A removable acrylic cradle is held by four hand knobs that press on the edges of its end ribs. Design the piece that takes each knob's point.

The rib's edge is flat and 10 mm thick, with 28 mm of solid acrylic behind it. The knob has an M6 stud with a 90° cone point, blunted to 1.5 mm, and arrives square to the edge, on the middle of its thickness. A firm hand can press with about 830 N. The point must also centre the rib as it goes home.

The cradle slides in past fixed posts that stand 5 mm from the rib's edge, so nothing may project further than that. The knobs are opened and shut at every set-up, indoors. Twenty a year.

Straight on acrylic, the 1.5 mm tip would press with 830 / 1.77 ≈ 470 MPa and dig in. The seat spreads that load and gives the cone something hard to centre in.

I turn it from stainless bar. The head is 10 mm across, the full thickness of the rib, and 4 mm high, which leaves 1 mm to the posts. Around the shank it bears on 59 mm², so the acrylic sees about 14 MPa.

The socket is a 90° cone, 5.5 mm wide at the mouth, to match the point. It is sunk in a second set-up.

A shank 10 mm long keeps the seat square in the rib. At 4.94 mm it leaves 0.06 mm for epoxy in a 5 mm reamed hole, and a 0.5 mm chamfer leads it in. The knob only ever pushes the seat inwards, so the glue has little to hold.

The part in OpenSCAD (millimetres):

```openscad
// Knob seat.

$fn = 96;

// the knobs' cone points enter steel seats in the ribs
SEAT_D = 10;
SEAT_H = 4;
SEAT_MOUTH = 5.5;
SEAT_SHANK = 5;
SEAT_SHANK_L = 10;
GLUE_PLAY = 0.06;
SHANK_CHAMFER = 0.5;

shank_r = (SEAT_SHANK - GLUE_PLAY) / 2;

rotate_extrude()
    polygon([
        [0, -SEAT_SHANK_L],
        [shank_r - SHANK_CHAMFER, -SEAT_SHANK_L],
        [shank_r, -SEAT_SHANK_L + SHANK_CHAMFER],
        [shank_r, 0],
        [SEAT_D / 2, 0],
        [SEAT_D / 2, SEAT_H],
        [SEAT_MOUTH / 2, SEAT_H],
        [0, SEAT_H - SEAT_MOUTH / 2]  // for a 90 degree cone point, ISO 4753
    ]);
```
